- Lower housing of a pool cleaner's removable valve cassette. It surrounds a beating rubber diaphragm.
- Datum: the cone's lower end face, heights up the axis.
- Frame socket: 45 mm bore, up to 13.4 mm. The whole cassette is slid in through a collar of 56.9 mm bore.
- Diaphragm: its lip is squeezed under the end face. Above that, three soft ridges, 42 mm across, must seal from 1 to 13 mm. Its folds, 43 mm across, need free room from 44 mm upward. It is pushed in and pulled out through this end.
- Barrel above: starts at 70.4 mm, 56.4 mm outside, with a socket 54 mm across and 12.3 mm deep. The joint is permanent and tight.
- Load: 0.3 bar of suction inside.
- Pool water and sun; 30,000 a year.

The mouth has to be narrow enough to seal and the body wide enough to let the folds move, hence a cone. Its 39.6 mm mouth squeezes the ridges by 1.2 mm a side. The outside grows from 44.6 mm to 56.4 mm, no wider than the barrel, so it still passes the collar. Around the folds the bore is 49 to 51 mm, which leaves 3 to 4 mm a side.

A 2.5 mm wall is ample: 0.3 bar gives 0.03 × 28.2 / 2.5 = 0.34 MPa of hoop stress.

At the top a tongue 12 mm long and 1.25 mm thick enters the barrel and is solvent cemented; a shoulder sets the length. ASA takes the cement and the sun. The piece is injection moulded in a split cavity, with one long core drawn from the wide end.

CAD program (CadQuery, mm):

```python
"""Cassette cone. Its tapered tongue is cemented into the barrel, down to the shoulder that sets the cassette's length."""

import math
import cadquery as cq

CORE_DRAFT = 0.55                       # degrees, in bores
MOUTH_AT = 68.6
SOCKET_TOP_AT = 82
BULGE_AT, SEAM_AT = 126, 139
CASSETTE_R, MOUTH_R, CASSETTE_WALL = 28.2, 22.3, 2.5
TONGUE_H, TONGUE_T = 12, 1.25


def taper(length, angle=CORE_DRAFT):
    return length * math.tan(math.radians(angle))


def turned(profile):
    """A body of revolution about Z through (r, z) or (r, z, corner radius)."""
    points = [p[:2] for p in profile]
    sketch = cq.Sketch().polygon(points + points[:1])
    for r, z, *radius in profile:
        if radius:
            sketch = sketch.vertices(cq.selectors.NearestToPointSelector((r, z, 0))).fillet(radius[0]).reset()
    return cq.Workplane("XZ").placeSketch(sketch).revolve(360, (0, 0, 0), (0, 1, 0))


straight, bulge, seam = (at - MOUTH_AT for at in (SOCKET_TOP_AT + 1, BULGE_AT, SEAM_AT))
mouth_bore, bore, tip = MOUTH_R - CASSETTE_WALL, CASSETTE_R - CASSETTE_WALL, seam + TONGUE_H
tip_r = bore + TONGUE_T - taper(TONGUE_H)

result = turned([(mouth_bore + 0.4, 0), (MOUTH_R - 0.6, 0), (MOUTH_R, 0.6), (MOUTH_R, straight, 20), (CASSETTE_R, bulge - 8, 90),
                 (CASSETTE_R, seam - 0.2), (CASSETTE_R - 0.2, seam), (bore + TONGUE_T, seam), (tip_r, tip - 0.3),
                 (tip_r - 0.3, tip), (bore, tip), (bore - taper(tip - bulge + 8), bulge - 8, 80),
                 (mouth_bore + taper(straight), straight, 20), (mouth_bore, 0.5)])
```
